One wheel closes, opens and lifts the lid of a steam steriliser. It is turned with both hands and sits on top of the closing screw. Heights are from the lower end of the wheel's steel hub insert.

- Insert: knurled, 30 mm diameter, 27 mm long, with a 16 mm square hole for the screw. It passes the torque to the wheel.
- On the insert lie a 24 mm washer and an 18 mm cap nut, whose top is at 53.5 mm. A socket spanner must reach the nut.
- A plastic cover arches under the wheel. Its crown is at -4 mm, and it falls away on a 320 mm radius.
- Sealing the lid takes about 16 N m, an estimate. Each hand should need less than 100 N.
- The wheel must bear 100 N from each hand, along the rim or down on it.
- The screw brings heat up from a lid at 126 °C. The wheel is wiped daily.
- 2,000 a year.

Hand force sets the diameter. At 250 mm outside, the hands work on a 237 mm circle, and 16 N m takes 16,000 / 237 = 67.5 N from each.

The wheel is compression moulded in bakelite round the steel insert. Bakelite doesn't soften on a warm screw and carries little heat to the hands. Thick lumps cure slowly, so the rim is 13 mm wide, the spokes are 12 mm thick and the hub's wall is 8 to 12 mm. All sides lean away from a parting line at half the rim's height.

The rim's underside is 31 mm above the hub's lower end, which leaves at least 55 mm for fingers over the arch. A 32 mm well above the insert admits the socket spanner, and the nut stays below the rim's top at 55 mm.

Three spokes, 24 mm wide, share the torque. With 100 N from each hand, each spoke bends at the hub with about 67 N x 90 mm = 6 N m, or about 6 MPa. Gussets below them carry downward pushes into the hub.

The model, in CadQuery:

```python
"""Handwheel."""

import cadquery as cq

WHEEL_D = 250
WHEEL_H = 55
WHEEL_RIM = (13, 24)
WHEEL_HUB = (46, 58)
WHEEL_GUSSET = 32
SPOKE = (24, 12)
WHEEL_PARTING = WHEEL_H - WHEEL_RIM[1] / 2
INSERT_D = 30
INSERT_L = 27


def turned(section):
    """A solid of revolution about z from an (r, z) section."""
    return cq.Workplane("XZ").placeSketch(section).revolve(360, (0, 0, 0), (0, 1, 0))


r, (rim_w, rim_h), mid, top = WHEEL_D / 2, WHEEL_RIM, WHEEL_PARTING, WHEEL_PARTING + SPOKE[1] / 2

rim = turned(
    cq.Sketch()
    .polygon([
        (r - rim_w, mid),
        (r - rim_w + 0.4, mid - rim_h / 2),
        (r - 0.4, mid - rim_h / 2),
        (r, mid),
        (r - 0.4, WHEEL_H),
        (r - rim_w + 0.4, WHEEL_H),
        (r - rim_w, mid),
    ])
    .vertices(">Y or <Y")
    .fillet(3)
)

hub = turned(
    cq.Sketch()
    .polygon([
        (0, 0),
        (WHEEL_HUB[0] / 2, 0),
        (WHEEL_HUB[1] / 2, mid),
        (WHEEL_HUB[1] / 2 - 0.5, top + 2),
        (0, top + 2),
        (0, 0),
    ])
    .vertices("(>Y or <Y) exc <X")
    .fillet(3)
)

half = SPOKE[0] / 2
section = (
    cq.Sketch()
    .polygon([
        (-half, mid),
        (0.5 - half, mid - SPOKE[1] / 2),
        (half - 0.5, mid - SPOKE[1] / 2),
        (half, mid),
        (half - 0.5, top),
        (0.5 - half, top),
        (-half, mid),
    ])
    .vertices(">Y or <Y")
    .fillet(4)
)
spoke = cq.Workplane("YZ").placeSketch(section).extrude(r - rim_w / 2)

# the gusset under the spoke
gusset_bottom = cq.Sketch().rect(WHEEL_HUB[0] - 1, 10).vertices().fillet(4)
gusset_top = cq.Sketch().rect(WHEEL_HUB[0] - 1 + WHEEL_GUSSET, 14).vertices().fillet(4)
gusset = (
    cq.Workplane("XY")
    .placeSketch(
        gusset_bottom.moved(cq.Location(cq.Vector(0, 0, 3))),
        gusset_top.moved(cq.Location(cq.Vector(WHEEL_GUSSET / 2, 0, mid - 4))),
    )
    .loft()
)
spoke = spoke.union(gusset)

wheel = rim.union(hub)
for angle in (0, 120, 240):
    wheel = wheel.union(spoke.rotate((0, 0, 0), (0, 0, 1), angle))

bore = (
    cq.Workplane("XZ")
    .polyline([
        (0, 0),
        (INSERT_D / 2, 0),
        (INSERT_D / 2, INSERT_L),
        (INSERT_D / 2 + 1, INSERT_L),
        (INSERT_D / 2 + 2, WHEEL_H),
        (0, WHEEL_H),
    ])
    .close()
    .revolve(360, (0, 0, 0), (0, 1, 0))
)

result = wheel.cut(bore)
```
